We need the left upright between two steel plates in a cleaning robot's upper body, 800 a year. Measure x outward from the robot's centre line, y rearward from the frame's middle, z up from the lower plate.

The lower plate has M5 threads at x 177, y -128, 0 and 128. The upper plate's underside is at z 296, its edge at x 161, with M5 threads at x 145 and the same y. A handle hinge stands on the upper plate, with M5 bolts through it at x 150.9, y 157.5 and 224.5, nutted from below. A pull on the handle can put 63 N m into these two bolts.

Front and rear covers seat at y -163 and 163. They are held from outside by M4 screws at x 120, z 58 and 243, with no access behind. Dry indoor use.

The bolts ask for a wall with flanges on four sides, so I laser-cut and fold 3 mm S235 and powder coat it. No tooling is needed for 800 a year.

The web's outer face stands at x 163. The foot turns outward, so a driver reaches its screws from above, past the upper plate's edge. The top flange turns inward under the plate. End flanges at y ±162 carry the covers. Their 6 mm holes take M4 rivet nuts, since nobody can hold a nut behind, and the nuts' 1 mm heads bring the seats to ±163.

The hinge lies beyond the rear flange, so web and top flange run on as an arm to y 232, 36 mm deep at the root and 16 mm at the tip. The two bolts are 67 mm apart, so 63 N m is a pair of 940 N forces. I estimate 100 MPa in the arm, to be tested. The rear flange stops 4 mm below the arm, with a relief hole, so that it can fold while the arm stays straight. A 236 × 212 mm window saves 1.2 kg.

The model, in CadQuery:

```python
"""Left side frame.

The part's x = 0 is the web's outer face, 163 from the robot's centre line; y = 0 is the frame's middle, and z = 0 the top of the lower plate.
Places among the constants are the whole robot's, with z up from the floor.
"""

import cadquery as cq

WALL = 3  # every cover
WAIST_TOP = 274
SIDES = (-1, 1)

HINGE_X = 162
HINGE_Y = 215
CLEAR = {3: 3.4, 4: 4.5, 5: 5.5, 6: 6.6, 8: 9}  # clearance holes, ISO 273; no hole in this part is tapped
PLATE = 5
SHEET = 3
UPPER_LOW = WAIST_TOP + WALL
UPPER_TOP = UPPER_LOW + PLATE
ROOF_LOW = 578
FRAME_X, FRAME_Y, FRAME_HALF, FRAME_LIP, FRAME_FOOT = 163, 24, 162, 57, 26
ARM_END, ARM_DEEP, ARM_RELIEF = 256, (36, 16), 4  # each side frame runs on under its hinge, and takes the handle's 63 N m with about 100 MPa; depth at root and tip
FRAME_BOLTS, FOOT_BOLTS = [[(FRAME_X + x, FRAME_Y + y) for y in (-128, 0, 128)] for x in (-18, 14)]
SHELL_SCREWS, RIVET_NUT = [(120, 340), (120, 525)], (6, 9, 1, 10)  # x, z; hole, head, head height, length
LINK_T = 6
PEDESTAL_T = 14
PEDESTAL_BOLT = 33.5
LINK_OFF = 1.1  # gap between the hinge's pedestal and the link that turns on it
PEDESTAL_X = HINGE_X - LINK_T / 2 - LINK_OFF
PEDESTAL_BOLTS = [(PEDESTAL_X - PEDESTAL_T / 2, HINGE_Y + s * PEDESTAL_BOLT) for s in SIDES]

high, end = ROOF_LOW - UPPER_TOP, ARM_END - FRAME_Y
root, tip = high - ARM_DEEP[0], high - ARM_DEEP[1]
web_half = FRAME_HALF - 10
bend = 2 * SHEET  # outside radius; the inside radius is SHEET

# side view of the web and the arm
taper = (
    cq.Workplane("YZ", origin=(-FRAME_LIP, 0, 0))
    .polyline([
        (-web_half, 0), (web_half, 0), (web_half, root), (FRAME_HALF, root),
        (end, tip), (end, high), (-web_half, high),
    ])
    .close()
    .extrude(2 * FRAME_LIP)
    .edges("|X").edges(">Y").edges("<Z").fillet(5)
)

# web with its foot and top flange, running on into the arm
frame = (
    cq.Workplane("XZ", origin=(0, end, 0))
    .moveTo(FRAME_FOOT - SHEET, SHEET)
    .lineTo(SHEET, SHEET)
    .tangentArcPoint((0, bend), relative=False)
    .lineTo(0, high - bend)
    .tangentArcPoint((-bend, high), relative=False)
    .lineTo(-FRAME_FOOT, high)
    .lineTo(-FRAME_FOOT, high - SHEET)
    .lineTo(-bend, high - SHEET)
    .tangentArcPoint((-SHEET, high - bend), relative=False)
    .lineTo(-SHEET, bend)
    .tangentArcPoint((SHEET, 0), relative=False)
    .lineTo(FRAME_FOOT - SHEET, 0)
    .close()
    .extrude(end + web_half)
    .intersect(taper)
)

# lips at both ends
lips = (
    cq.Workplane("XY", origin=(0, 0, 30))
    .moveTo(-FRAME_LIP, -FRAME_HALF)
    .lineTo(-bend, -FRAME_HALF)
    .tangentArcPoint((0, bend - FRAME_HALF), relative=False)
    .lineTo(0, FRAME_HALF - bend)
    .tangentArcPoint((-bend, FRAME_HALF), relative=False)
    .lineTo(-FRAME_LIP, FRAME_HALF)
    .lineTo(-FRAME_LIP, FRAME_HALF - SHEET)
    .lineTo(-bend, FRAME_HALF - SHEET)
    .tangentArcPoint((-SHEET, FRAME_HALF - bend), relative=False)
    .lineTo(-SHEET, bend - FRAME_HALF)
    .tangentArcPoint((-bend, SHEET - FRAME_HALF), relative=False)
    .lineTo(-FRAME_LIP, SHEET - FRAME_HALF)
    .close()
    .extrude(root - ARM_RELIEF - 30)
)
frame = frame.union(lips)

# bend relief under the arm, and the window in the web
relief = (
    cq.Workplane("YZ", origin=(-SHEET, web_half, root - ARM_RELIEF / 2))
    .circle(ARM_RELIEF / 2)
    .extrude(SHEET)
)
window = (
    cq.Workplane("YZ", origin=(-SHEET, 0, high / 2))
    .rect(2 * 118, high - 2 * 42)
    .extrude(SHEET)
    .edges("|X").fillet(24)
)
frame = frame.cut(relief).cut(window)

# bolt holes in the foot and the top flange
feet, heads = [
    [(x - FRAME_X, y - FRAME_Y) for x, y in bolts]
    for bolts in (FOOT_BOLTS, FRAME_BOLTS + PEDESTAL_BOLTS)
]
frame = frame.cut(cq.Workplane("XY").pushPoints(feet).circle(CLEAR[5] / 2).extrude(SHEET))
frame = frame.cut(
    cq.Workplane("XY", origin=(0, 0, high - SHEET)).pushPoints(heads).circle(CLEAR[5] / 2).extrude(SHEET)
)

# rivet nut holes through both lips
frame = frame.cut(
    cq.Workplane("XZ")
    .pushPoints([(x - FRAME_X, z - UPPER_TOP) for x, z in SHELL_SCREWS])
    .circle(RIVET_NUT[0] / 2)
    .extrude(FRAME_HALF, both=True)
)

result = frame
```
